Design the bottom cover of a benchtop sample tray, which closes the chassis over a stepper motor and wiring and carries only its own weight. Taking the underside of the chassis deck and the tray's centre as datum, the deck reaches x = ±90 mm, its side walls have inner faces at y = ±54 mm with a 2 mm inside bend radius and end 26.5 mm down, and four M3 screws go up through it at (±82.5, ±38.5) mm; the motor is 42.3 mm square and 23 mm deep, centred on x = 48 mm with 1 mm of belt adjustment either way, and the instrument bracket's flat face lies 28 mm down, so nothing may go lower. The tray is wiped with detergent or 70% ethanol, and 3,000 covers are needed a year.

This is a lid with a fixed depth and four screws, so a folded hat in 1.5 mm galvanised sheet does it. It takes a laser blank and four straight bends, with no press tool to pay for at 3,000 a year, and the zinc stands up to wet wiping without paint.

The hat is 27.5 mm deep, which keeps its floor 0.5 mm above the bracket's face and leaves 3 mm under the motor. The half millimetre is for the folding: the depth runs through two bends and can come out a few tenths of a millimetre over, and a hat of the full 28 mm would then hold the tray off the bracket. Its upright walls stand at x = ±74 mm; with the belt fully tensioned, the motor still clears the inside by about 2.3 mm. The other two sides stay open, because the chassis walls cover them.

The flanges lie flat against the deck. They end at y = ±52 mm, just where the chassis' inside bend begins; a wider pan would ride up on that radius. The 3.6 mm screw holes keep about 5 mm from the pan's own bends, so they stay round when it is folded.

CAD program (CadQuery, mm):

```python
"""Bottom cover. z = 0 is the underside of its floor; the underside of the chassis deck, the brief's datum, is at z = 27.5."""

import math
import cadquery as cq

FOOT_H = 3
CHASSIS_Z = 33
WEB_ANGLE = 25
MOUNT_R = 91
CHASSIS_X = 90
CHASSIS_T = 2
PAN_X = 74
PAN_Y = 52
PAN_T = 1.5
FOLD_PLAY = 0.5  # between floor and bracket's face, for a hat folded too deep
MOUNT_D = 3.6
MOUNTS = [(i * MOUNT_R * math.cos(math.radians(WEB_ANGLE)), j * MOUNT_R * math.sin(math.radians(WEB_ANGLE))) for i in (-1, 1) for j in (-1, 1)]

high = CHASSIS_Z - CHASSIS_T - FOOT_H - FOLD_PLAY
near = cq.selectors.NearestToPointSelector

result = (
    cq.Workplane("XZ")
    .polyline([(0, 0), (PAN_X, 0), (PAN_X, high - PAN_T), (CHASSIS_X, high - PAN_T), (CHASSIS_X, high),
               (PAN_X - PAN_T, high), (PAN_X - PAN_T, PAN_T), (0, PAN_T)])
    .close()
    .extrude(PAN_Y, both=True)
    .edges(near((PAN_X, 0, 0)) + near((PAN_X - PAN_T, 0, high)))
    .fillet(2 * PAN_T)
    .edges(near((PAN_X, 0, high - PAN_T)) + near((PAN_X - PAN_T, 0, PAN_T)))
    .fillet(PAN_T)
    .mirror("YZ", union=True)
    .faces(">Z")
    .workplane(origin=(0, 0, high))
    .pushPoints(MOUNTS)
    .hole(MOUNT_D, PAN_T)
)
```
